- The last gear of a robot vacuum's wheel drive, fixed to the wheel's axle.
- Datum: axle's centre line, z 0 at the gear's inner face; mm.
- Axle: steel, 4.96 diameter, knurled under the gear.
- Pinion: PA6, 12 teeth, module 0.6, 20 degrees, shift +0.3, 18 away, spanning z −0.4 to 6.4. The axle must turn at a quarter of its speed.
- The wheel on that pinion's shaft ends at z −0.4 and passes under this gear.
- Axle bush: face at z 6.6, 9 outside diameter. It limits the axle's end play.
- Housing wall: 15.6 from the axle.
- Torque: 0.25 N m continuous, 0.65 N m peak, both ways, at 84 rpm.
- 60,000 a year, for 1,000 hours each.

A quarter of the pinion's speed at 18 mm centres means 48 teeth. The pinion is shifted by +0.3, so these teeth take −0.3 to keep the distance. Acetal runs well against the PA6 pinion and holds its size in damp air. It is moulded to finished teeth.

At 0.65 N m the teeth carry 650 / 14.4 = 45 N, so this gear is 6.2 mm wide, within the pinion's length. The tips reach 14.8 mm, which leaves 0.8 mm to the housing.

The bore is 4.94 mm, a light press on the 4.96 mm axle, and the knurl carries the torque. Over 6.45 mm of length the peak shears the bore's surface by only 2.6 MPa.

A solid disc this thick would sink and pull the teeth out of round. A recess leaves a 2.4 mm web between the hub and a rim about 2 mm thick under the teeth. A 9 mm boss, 0.25 mm high, runs against the bush with 0.15 mm of play, so the rim never rubs.

CAD program (FreeCAD, mm):

```python
"""Output gear."""

import FreeCAD as App
import Part
from FreeCAD import Vector
from math import acos, cos, degrees, pi, radians, sin, tan

MODULE = 0.6
GEAR_TEETH = 48
SHIFT = 0.3
BACKLASH = 0.06
GEAR_W = (6.2, 3, 2.2)


def polar(r, angle):
    return Vector(r * cos(radians(angle)), r * sin(radians(angle)), 0)


def rod(d, z0, z1):
    return Part.makeCylinder(d / 2, z1 - z0, Vector(0, 0, z0))


def teeth(count, shift):
    """An involute wheel, pressure angle 20 degrees, with a tooth on +x."""
    r, alpha = MODULE * count / 2, radians(20)
    base, tip, root = r * cos(alpha), r + MODULE * (1 + shift), r - MODULE * (1.25 - shift)
    inv = lambda a: tan(a) - a
    half = lambda q: degrees((MODULE * (pi / 2 + 2 * shift * tan(alpha)) - BACKLASH) / (2 * r) + inv(alpha) - inv(acos(min(base / q, 1))))
    low, edges = max(base, root), []
    mid = (low + tip) / 2
    for a in (360 * k / count for k in range(count)):
        rise = [polar(q, a - half(q)) for q in (low, mid, tip)]
        fall = [polar(q, a + half(q)) for q in (tip, mid, low)]
        foot = polar(root, a + half(low))
        if root < low:
            edges.append(Part.makeLine(polar(root, a - half(low)), rise[0]))
        edges.append(Part.Arc(*rise).toShape())
        edges.append(Part.makeLine(rise[-1], fall[0]))
        edges.append(Part.Arc(*fall).toShape())
        if root < low:
            edges.append(Part.makeLine(fall[-1], foot))
        edges.append(Part.makeLine(foot, polar(root, a + 360 / count - half(low))))
    return Part.Face(Part.Wire(edges))


def make_output_gear():
    width = GEAR_W[0]
    gear = teeth(GEAR_TEETH, -SHIFT).extrude(Vector(0, 0, width))
    gear = gear.fuse(rod(9, width, width + 0.25)).removeSplitter()
    floor, depth = Vector(0, 0, 2.4), width + 1 - 2.4
    groove = Part.makeCone(11.3, 11.5, depth, floor).cut(Part.makeCone(4.9, 4.7, depth, floor))
    return gear.cut(rod(4.94, -1, width + 1)).cut(groove).removeSplitter()


result = make_output_gear()
Part.show(result)
```
